Please design the steel foot of a portable magnet drill. It must pull at least 7,500 N on clean 25 mm plate and sit fully on a 90 mm flange. Take the rear edge as x = 0, the centreline as y = 0 and the sole as z = 0.

Two bought ring coils go in from below, centred at x = 40 and 120: bore 53, outside 72, height 22 mm, with 3 mm of resin under them. Their leads rise at x = 70 and 90 on the centreline. A flux sensor, 5.8 mm across and 32 long, drops in from the top at (80, 20). The machine's body bolts on top with M6 screws at (21, 0) and (117.5, ±14), reaching up to 14 mm deep. The cutter pushes up with 1,500 N at x = 203. Room is 170 x 90 x 45 mm. Expect chips, oil and scraping. 1,500 a year.

Mild steel carries flux well and mills easily, so the base is cut from bar: 160 x 80 x 38 mm. That width sits on a 90 mm flange with 5 mm to spare each side. Against tipping about the rear edge, 7,500 N at x = 80 gives 600 N·m; the cutter asks 305.

The coils sit in ring pockets, 52 mm inside and 73 outside, 25 mm deep to take coil and resin. That leaves 13 mm of steel above. Around the pole's edge its section is π x 52 x 13 = 2,120 mm², equal to the pole's face, so the flux is not throttled where it turns outward.

All three M6 threads stand over the solid poles, so they can be 14 mm deep without breaking into a pocket. The sensor hole goes down between the pockets and stops 6 mm above the sole, close to the flux it must sense. The upright edges have 1.5 mm chamfers.

The model, in OpenSCAD:

```openscad
// Magnet base.

$fn = 96;

BASE_L = 160;
BASE_W = 80;
BASE_H = 38;
BASE_CHAMFER = 1.5;
POLES = [[40, 0], [120, 0]];
POLE_D = 52;
POCKET_D = 73;
POCKET_H = 25;
LEAD_HOLES = [[70, 0], [90, 0]];
SENSOR_AT = [80, 20];
LEAD_D = 6;
SENSOR_L = 32;
BASE_SCREWS = [[21, 0], [117.5, -14], [117.5, 14]];
BASE_SCREW_D = 6;
BASE_TAP = 14;

eps = 0.01;

module pockets() {
    for (p = POLES)
        translate([p.x, p.y, -eps])
            linear_extrude(POCKET_H + eps)
                difference() {
                    circle(d = POCKET_D, $fn = 192);
                    circle(d = POLE_D, $fn = 192);
                }
}

module base() {
    difference() {
        translate([BASE_L / 2, 0, 0])
            linear_extrude(BASE_H)
                hull() {
                    square([BASE_L, BASE_W - 2 * BASE_CHAMFER], center = true);
                    square([BASE_L - 2 * BASE_CHAMFER, BASE_W], center = true);
                }
        pockets();
    }
}

// Holes drilled down from the top face
module holes(points, d, depth) {
    for (p = points)
        translate([p.x, p.y, BASE_H - depth])
            cylinder(d = d, h = depth + eps);
}

difference() {
    base();
    holes(LEAD_HOLES, LEAD_D, BASE_H - POCKET_H + eps);
    holes([SENSOR_AT], LEAD_D, SENSOR_L);
    holes(BASE_SCREWS, BASE_SCREW_D, BASE_TAP);
}
```
